- Nine of these run in a toy's gear unit, three in each of three stages.
- Each turns on a fixed POM post of 1.8 mm diameter and 2.9 mm length, 6.75 mm off the main axis.
- It meshes with a POM sun of 12 teeth and a POM ring of 42, module 0.5, pressure angle 20 degrees.
- Flat faces on either side leave 3.1 mm of axial room.
- Load: the last stage passes 0.13 N m at stall, so each post takes 6.4 N, half from the sun and half from the ring.
- Speed on the post: up to 6,300 rpm in the first stage, lightly loaded.
- No grease is planned.
- 270,000 a year; all stages must share one piece.

The centre distance fixes the teeth: 2 x 6.75 / 0.5 - 12 = 15. I make the gear 2.8 mm wide, which leaves 0.3 mm of end play in the room. The 2.0 mm bore gives 0.2 mm on the post, enough for moulded parts.

If one tooth takes 3.2 N at its tip, the lever to the root is 1.05 mm and the root is 0.72 mm thick. 6 x 3.2 x 1.05 / (2.8 x 0.72²) gives 14 MPa. The post presses with 6.4 / (1.8 x 2.8) = 1.3 MPa. PA6 bears both and runs dry on POM.

At 270,000 a year it is injection moulded through a pin gate, with no trimming. The gate's mark would rub on the neighbouring face, so it sits in a pocket 1.1 mm wide and 0.5 mm deep. At 2.1 mm off the axis, the pocket leaves about 0.5 mm to the bore and to the tooth roots.

CAD program (build123d, mm):

```python
"""Planet."""

import math
from build123d import *

PRESSURE_ANGLE = math.radians(20)
MODULE = 0.5
PLANET_TEETH = 15
BACKLASH = 0.08
GEAR_WIDE = 2.8
GATE_SUNK = 0.5  # the gate's mark lies so far under the running face, in a pocket
GATE_POCKET = 1.1
PLANET_GATE = 2.1
POST = 2
UP = (Align.CENTER, Align.CENTER, Align.MIN)


def polar(radius, angle):
    return radius * math.cos(angle), radius * math.sin(angle)


def disc(d, at=(0, 0)):
    with BuildSketch() as section:
        with Locations(at):
            Circle(d / 2)
    return section.sketch


def flank(teeth, module, thinner, addendum=0.9, dedendum=1.2):
    """Radius and half angle of an involute tooth: at its root, and at three points of the working flank."""
    pitch = teeth * module / 2
    base, root, tip = pitch * math.cos(PRESSURE_ANGLE), pitch - dedendum * module, pitch + addendum * module
    involute = lambda r: math.tan(a := math.acos(min(base / r, 1))) - a
    half = lambda r: (math.pi * module / 2 - thinner) / (2 * pitch) + involute(pitch) - involute(r)
    start = max(base, root)
    return [(r, half(r)) for r in (root, start, (start + tip) / 2, tip)]


def toothed(teeth, points):
    """A gear's outline, with a tooth on the x axis."""
    step = 2 * math.pi / teeth
    with BuildSketch() as outline:
        with BuildLine():
            for n in range(teeth):
                rising, falling, following = ([polar(r, k * step + way * half) for r, half in points] for k, way in ((n, -1), (n, 1), (n + 1, -1)))
                for side in (rising, falling):
                    ThreePointArc(*side[1:])
                    if points[1][0] > points[0][0]:
                        Line(*side[:2])
                Line(rising[-1], falling[-1])
                Line(falling[0], following[0])
        make_face()
    return outline.sketch


def spur(teeth):
    return toothed(teeth, flank(teeth, MODULE, BACKLASH / 2))


with BuildPart() as planet:
    extrude(spur(PLANET_TEETH), GEAR_WIDE)
    Cylinder(POST / 2, GEAR_WIDE, align=UP, mode=Mode.SUBTRACT)
    extrude(disc(GATE_POCKET, (PLANET_GATE, 0)), GATE_SUNK, mode=Mode.SUBTRACT)

result = planet.part
```
